- Ties the two side walls of a mobile robot together under its deck, one at each end. The front one carries a lidar, the rear one a plate with two sockets.
- Heights are from the floor, lengths from the robot's middle.
- Side walls: inner faces 238 mm apart, with weld scatter. Each has 4.5 mm holes at height 204, lengths 125 and 175.
- Deck skin: underside at 223.5. Rail screws hang down to 218 near the walls.
- Lidar base, on top of the skin: M3 fixings at ±40 across, lengths 148 and 182. Its plug needs a 20 mm passage at length 168, on the centre line.
- Socket plate, 126 × 54 mm: M3 fixings at ±54 across, length 155. The sockets hang through within ±31 across, lengths 141 to 159.
- Load: 50 N when a plug is pushed in.
- 400 a year, indoors.

Both ends need the same bridge between the same walls, so one piece carries both hole patterns and there is a single part to stock. It is laser-cut from 2 mm S235 and bent to an inverted U, 80 mm long.

The legs stand 237.2 mm apart outside, which leaves 0.4 mm a side for weld scatter and powder. They take pressed-in M4 nuts, so the screws go in from outside the walls.

The top lies at 217.5 mm, 0.5 mm under the rail screws. That leaves 6 mm to the deck skin, which standoffs bridge under the lidar.

A 66 × 48 mm opening passes both the sockets and the lidar's plug. It leaves strips of 20 and 12 mm. Even if the strips alone bore a 50 N push at mid-span, that would be 25 × 119 = 3.0 Nm on 21 mm³, or 140 MPa. S235 bears that without ribs.

The model, in build123d:

```python
"""Cross member. Carries the lidar in front and the hatch behind."""

from build123d import *

NOSE_X = 125
COVER_WALL = 3
HATCH_Y = -155
HATCH_SCREW_X = 54
PLINTH_SCREWS = [(x, y) for x in (-40, 40) for y in (148, 182)]
PLATE, THIN = 3, 2
WALL_X = NOSE_X - COVER_WALL
WALL_IN = WALL_X - PLATE
FIT = 0.4
MEMBER_X = WALL_IN - FIT
MEMBER_Y, MEMBER_TOP, MEMBER_LOW, MEMBER_SCREWS, MEMBER_SCREW_Z = (112, 192), 217.5, 197, (125, 175), 204
CLINCH = {3: (4.2, 6.3, 1.5), 4: (5.4, 7.9, 2), 5: (6.4, 8.7, 2)}  # self-clinching nuts: hole, body and height
LOW = (Align.CENTER, Align.CENTER, Align.MIN)
BOTH = (1, -1)


def mirrored(half):
    return [*half, *[(-x, y) for x, y in half[::-1]]]


def folded(points, t, r=None):
    """Section of bent sheet. The points run anticlockwise along its outer face; r is the inner radius."""
    with BuildSketch() as section:
        with BuildLine():
            FilletPolyline(*points, radius=(r or t) + t)
            offset(amount=t, side=Side.LEFT)
        make_face()
    return section.sketch


def pierce(plane, points, d, length):
    """Holes from the plane along its normal."""
    if points:
        with Locations(*[plane * Pos(*p) for p in points]):
            Cylinder(d / 2, length, align=LOW, mode=Mode.SUBTRACT)


HATCH_BOLTS = [(s * HATCH_SCREW_X, -HATCH_Y) for s in BOTH]

under = Plane.XY.offset(MEMBER_TOP - THIN)
with BuildPart() as member:
    extrude(Plane.XZ.offset(-MEMBER_Y[1]) * folded(mirrored([(MEMBER_X, MEMBER_LOW), (MEMBER_X, MEMBER_TOP)]), THIN), MEMBER_Y[1] - MEMBER_Y[0],
            dir=(0, -1, 0))
    with BuildSketch(under):
        with Locations((0, -HATCH_Y + 1)):
            RectangleRounded(66, 48, 6)
    extrude(amount=THIN, mode=Mode.SUBTRACT)
    pierce(Plane.YZ.offset(-WALL_IN), [(y, MEMBER_SCREW_Z) for y in MEMBER_SCREWS], CLINCH[4][0], 2 * WALL_IN)
    pierce(under, PLINTH_SCREWS + HATCH_BOLTS, CLINCH[3][0], THIN)

result = member.part
```
